This piece surrounds the four 51 mm propellers of a small indoor camera quadcopter, whose axes stand 33 mm from the centre in both length and width, and 10,000 are needed a year. It rests on four 5.2 mm pads, 28 mm from the centre on the length and width axes, each with a 3.2 mm dowel standing 1 mm up, while a 3.2 mm metal shank comes down onto each dowel and a 5 mm collar above it closes 4.97 mm over the pad. Within 25 mm of the centre it must stay 0.5 mm above the level of the pads, to clear a video transmitter. It must stay inside a 150 mm square, weigh under 15 g, let the pilot see through it, and take a 30 N knock inward at any corner, if possible without touching a blade.

Clear and knock-proof points to polycarbonate, injection moulded with 1 degree of draft. The bores are 55 mm, which leaves 2 mm round the blades, and the rings are 63 mm outside.

A solid ring 4 mm wide would sink and weigh more, so on the outer arcs a groove from below leaves two walls of 1.25 mm at the root under a 1.3 mm flange. The rings join in four hollow-curved bridges, each with a rib across its groove. The air inlet is rounded to 1.2 mm.

Bumpers reach 3.5 mm past the rings at the corners, so they take a corner knock first. Each screw boss is 5 mm high, 0.03 mm more than the collar leaves, so at nominal size it is nipped. With ±0.04 mm on its height and ±0.01 mm on the shank's length, that runs from 0.08 mm of nip to 0.02 mm of play, and even then the collar keeps it on its dowel. Two ribs tie it to its rings. The holes are 3.3 mm at the top and widen downward for draft.

Blade contact sets the width of the rings: at 3.5 mm, an estimated 24 N on a ring's outer side would close the gap, 6 N short of the 30 N knock. At 4 mm, with the same walls, they are about 1.4 times as stiff, so it takes some 34 N to close the gap.

The model, in CadQuery:

```python
"""Guard. The pads that it rests on lie at z = 16.5 (GUARD_Z); z points up, and the centre is at x = y = 0."""

from math import acos, atan2, cos, degrees, radians, sin, sqrt, tan
import cadquery as cq

MOTOR_AT = 33                        # rotor axes at x, y = +-33
JOIN_AT = 28                         # joining screws, on the x and y axes
GUARD_Z, GUARD_H = 16.5, 5
GUARD_TOP = GUARD_Z + GUARD_H
QUARTERS = (0, 90, 180, 270)
DRAFT = 1                            # of the clear mouldings
SLOPE = tan(radians(DRAFT))
EDGE_R, LEAD_IN = 0.4, 0.3
PLAY = 0.1                           # on the diameter, round the shanks at the top of the pilot holes; draft adds to it lower down, round the dowels
RING_IN, RING_OUT = 27.5, 31.5       # 4 mm wide, so that a 30 N knock doesn't push a ring onto the blades
WALL = 1                             # the thinnest wall
RING_WALL = 1.25                     # at its root; the groove between the two walls cores the ring out
INNER_WALL = 1.8                     # where the rings face each other and have one wall only
FLANGE_T, LIP_R = 1.3, 1.2           # LIP_R rounds the air inlet
FLANGE_Z = GUARD_TOP - FLANGE_T
BRIDGE_R = 5
BRIDGE_AT = MOTOR_AT + sqrt((RING_OUT + BRIDGE_R) ** 2 - MOTOR_AT ** 2)
OPENING_TO = 38.5                    # reach of the windows between the rings
WEB_W, GUARD_BOSS_D = 6, 5.6
RIB_PITCH, RIB_T = 4.1, 1.8          # two ribs under each screw web
BRIDGE_RIB_T = 1.2                   # ties the two walls together in the middle of each bridge
BUMPER_TIP, BUMPER_R, BUMPER_BLEND = 35, 9.5, 1.2
FOOT_H, FOOT_W, FOOT_T, FOOT_FLARE, FOOT_R, FOOT_BLEND = 4, 9, 1.4, 0.7, 1.5, 1
RELIEF_R, RELIEF_H = 25, 0.5         # the inner arcs stop short, round the transmitter
INSERT_D = 3.2
BLEND_R = 0.8                                    # rounds the corners of the pocket between the rings
SPIGOT_D = INSERT_D


def polar(radius, angle, about=(0, 0)):
    return about[0] + radius * cos(radians(angle)), about[1] + radius * sin(radians(angle))


def around(radius, start=0):
    """Four places round the centre, each with x pointing outward."""
    return [cq.Location((*polar(radius, start + q), 0), (0, 0, 1), start + q) for q in QUARTERS]


def rotor_axes():
    """The four rotor axes, each with x pointing outward."""
    return around(MOTOR_AT * sqrt(2), 45)


def placed(body, places):
    """Copies of a body at these places."""
    return cq.Compound.makeCompound([body.moved(place) for place in places])


def cone(low, high, height):
    """An upright cone that stands at GUARD_Z."""
    return cq.Solid.makeCone(low, high, height, cq.Vector(0, 0, GUARD_Z), cq.Vector(0, 0, 1))


def nose_on(radius, tip, tip_radius, angle=0, about=(0, 0)):
    """The points of a rounded nose, with flanks that run into a circle: flank, three on the tip, flank."""
    spread = degrees(acos((radius - tip_radius) / (tip - tip_radius)))
    middle = polar(tip - tip_radius, angle, about)
    return (
        polar(radius, angle - spread, about),
        polar(tip_radius, angle - spread, middle),
        polar(tip_radius, angle, middle),
        polar(tip_radius, angle + spread, middle),
        polar(radius, angle + spread, about),
    )


def guard_outline(radius, z, bumpers=False):
    """Four arcs of this radius round the rotors, joined by four hollow bridges."""
    turn = degrees(atan2(BRIDGE_AT - MOTOR_AT, MOTOR_AT))
    outline = cq.Workplane("XY", origin=(0, 0, z)).moveTo(*polar(radius, turn - 90, (MOTOR_AT, MOTOR_AT)))
    for q in QUARTERS:
        rotor, following = (polar(MOTOR_AT * sqrt(2), q + a) for a in (45, 135))
        end = polar(radius, q + 180 - turn, rotor)
        if bumpers:
            leave, first, tip, last, rejoin = nose_on(radius, BUMPER_TIP, BUMPER_R, q + 45, rotor)
            outline = (
                outline.threePointArc(polar(radius, q, rotor), leave)
                .lineTo(*first)
                .threePointArc(tip, last)
                .lineTo(*rejoin)
                .threePointArc(polar(radius, q + 90, rotor), end)
            )
        else:
            outline = outline.threePointArc(polar(radius, q + 45, rotor), end)
        outline = outline.threePointArc(
            polar(BRIDGE_AT - (RING_OUT + BRIDGE_R - radius), q + 90), polar(radius, q + turn, following)
        )
    return outline.close()


def guard_block(low, high):
    """The room within the outline, from radius low at GUARD_Z to radius high at FLANGE_Z."""
    wires = [guard_outline(low, GUARD_Z).val(), guard_outline(high, FLANGE_Z).val()]
    return cq.Workplane(obj=cq.Solid.makeLoft(wires, True))


def between_rings(radius, reach):
    """The star of free room between four circles of this radius."""
    return cq.Sketch().rect(2 * reach, 2 * reach).push(rotor_axes()).circle(radius, mode="s").reset()


def guard_openings():
    """The middle opening of the flange, and the four windows beyond the screw webs."""
    return (
        between_rings(RING_OUT, OPENING_TO)
        .push(around(JOIN_AT))
        .rect(WEB_W, 2 * WEB_W, mode="s")
        .reset()
        .vertices()
        .fillet(WALL)
    )


def guard_flange():
    """The top of the rings, with the corner bumpers and the rounded air inlets."""
    flange = (
        guard_outline(RING_OUT, FLANGE_Z, bumpers=True)
        .pushPoints([polar(MOTOR_AT * sqrt(2), q + 45) for q in QUARTERS])
        .circle(RING_IN)
        .extrude(FLANGE_T)
    )
    rim = flange.faces(">Z").val().outerWire().Edges()
    flange = flange.newObject(rim).fillet(EDGE_R)
    inlets = [e for w in flange.faces(">Z").val().innerWires() for e in w.Edges()]
    flange = flange.newObject(inlets).fillet(LIP_R)
    openings = cq.Workplane("XY", origin=(0, 0, FLANGE_Z)).placeSketch(guard_openings()).extrude(FLANGE_T)
    return flange.cut(openings)


def guard_foot():
    """The outer wall, carried on downward; about its rotor axis, pointing along x."""
    bottom, half = GUARD_Z - FOOT_H, FOOT_W / 2
    root, tip = (SLOPE * (FLANGE_Z - z) for z in (GUARD_Z, bottom))
    inner, outer = RING_OUT - RING_WALL, RING_OUT - RING_WALL + FOOT_T
    wide = half + FOOT_FLARE + FOOT_BLEND
    side = [(half, bottom), (half + FOOT_FLARE, GUARD_Z), (wide, GUARD_Z), (wide + EDGE_R, GUARD_TOP)]
    flare = cq.selectors.BoxSelector(
        (0, -half - FOOT_BLEND, GUARD_Z - 0.1), (BUMPER_TIP, half + FOOT_BLEND, GUARD_Z + 0.1)
    )
    front = (
        cq.Workplane("YZ")
        .polyline(side + [(-y, z) for y, z in reversed(side)])
        .close()
        .extrude(BUMPER_TIP)
        .edges("|X and <Z")
        .fillet(FOOT_R)
        .edges("|X")
        .edges(flare)
        .fillet(FOOT_BLEND)
    )
    return (
        cq.Workplane("XZ")
        .polyline([
            (inner + root, GUARD_Z), (inner + tip, bottom), (outer - tip, bottom),
            (outer, FLANGE_Z), (inner + WALL / 2, FLANGE_Z),
        ])
        .close()
        .revolve(360, (0, 0, 0), (0, 1, 0))
        .intersect(front)
    )


def bumper_blend():
    """The fillet between a bumper and the outer wall, which runs out along the bumper's flanks; placed like the foot."""
    start, toe = (RING_OUT - EDGE_R / 4, FLANGE_Z - BUMPER_BLEND - EDGE_R / 4), (RING_OUT + BUMPER_BLEND, FLANGE_Z)
    leave, first, tip, last, rejoin = nose_on(RING_OUT - EDGE_R / 2, BUMPER_TIP - EDGE_R / 2, BUMPER_R)
    nose = (
        cq.Workplane("XY", origin=(0, 0, GUARD_Z))
        .moveTo(0, 0)
        .lineTo(*leave)
        .lineTo(*first)
        .threePointArc(tip, last)
        .lineTo(*rejoin)
        .close()
        .extrude(GUARD_H)
    )
    return (
        cq.Workplane("XZ")
        .moveTo(*start)
        .lineTo(RING_OUT - WALL / 2, FLANGE_Z)
        .lineTo(*toe)
        .radiusArc(start, -BUMPER_BLEND - EDGE_R)
        .close()
        .revolve(360, (0, 0, 0), (0, 1, 0))
        .intersect(nose)
    )


depth = FLANGE_Z - GUARD_Z
lean = SLOPE * depth
groove = guard_block(RING_OUT - RING_WALL + lean, RING_OUT - RING_WALL).cut(
    guard_block(RING_IN + RING_WALL - lean, RING_IN + RING_WALL)
)

# walls
guard = guard_block(RING_OUT - lean, RING_OUT).cut(groove)
bridge_ribs = (                      # a rib across the groove in each bridge
    cq.Workplane("XY", origin=(0, 0, FLANGE_Z))
    .polarArray(BRIDGE_AT - BRIDGE_R - (RING_OUT - RING_IN) / 2, 0, 360, 4)
    .rect(RING_OUT - RING_IN - RING_WALL, BRIDGE_RIB_T)
    .extrude(-depth, taper=DRAFT)
)
guard = guard.union(bridge_ribs)
pocket = (
    between_rings(RING_IN + INNER_WALL - lean, BRIDGE_AT - BRIDGE_R)
    .push(around(BRIDGE_AT))
    .circle(BRIDGE_R + RING_OUT - RING_IN - lean, mode="s")
    .reset()
    .vertices()
    .fillet(BLEND_R)
)
guard = guard.cut(cq.Workplane("XY", origin=(0, 0, GUARD_Z)).placeSketch(pocket).extrude(depth, taper=DRAFT))
guard = guard.cut(cone(RELIEF_R + RELIEF_H, RELIEF_R, RELIEF_H))

# screw bosses, each tied to its two rings by a pair of ribs
for rib_at in (JOIN_AT - RIB_PITCH / 2, JOIN_AT + RIB_PITCH / 2):
    ribs = (
        cq.Workplane("XY", origin=(0, 0, FLANGE_Z))
        .polarArray(rib_at, 0, 360, 4)
        .rect(RIB_T, JOIN_AT)
        .extrude(-depth, taper=DRAFT)
    )
    guard = guard.union(ribs)
guard = guard.cut(placed(cone(RING_IN + lean, RING_IN, depth), rotor_axes()))
guard = guard.union(placed(cone(GUARD_BOSS_D / 2, GUARD_BOSS_D / 2 + lean, depth), around(JOIN_AT)))

guard = guard.union(guard_flange())
guard = guard.union(placed(guard_foot().val(), rotor_axes()))
guard = guard.union(placed(bumper_blend().val(), rotor_axes()))

# pilot holes: a dowel enters each from below, a shank from above
pilot = (SPIGOT_D + PLAY) / 2
guard = guard.cut(placed(cone(pilot + SLOPE * GUARD_H, pilot, GUARD_H), around(JOIN_AT)))
guard = (
    guard.edges("%CIRCLE")
    .filter(lambda e: pilot - 0.01 < e.radius() < pilot + SLOPE * GUARD_H + 0.01)
    .chamfer(LEAD_IN)
)

result = guard
```
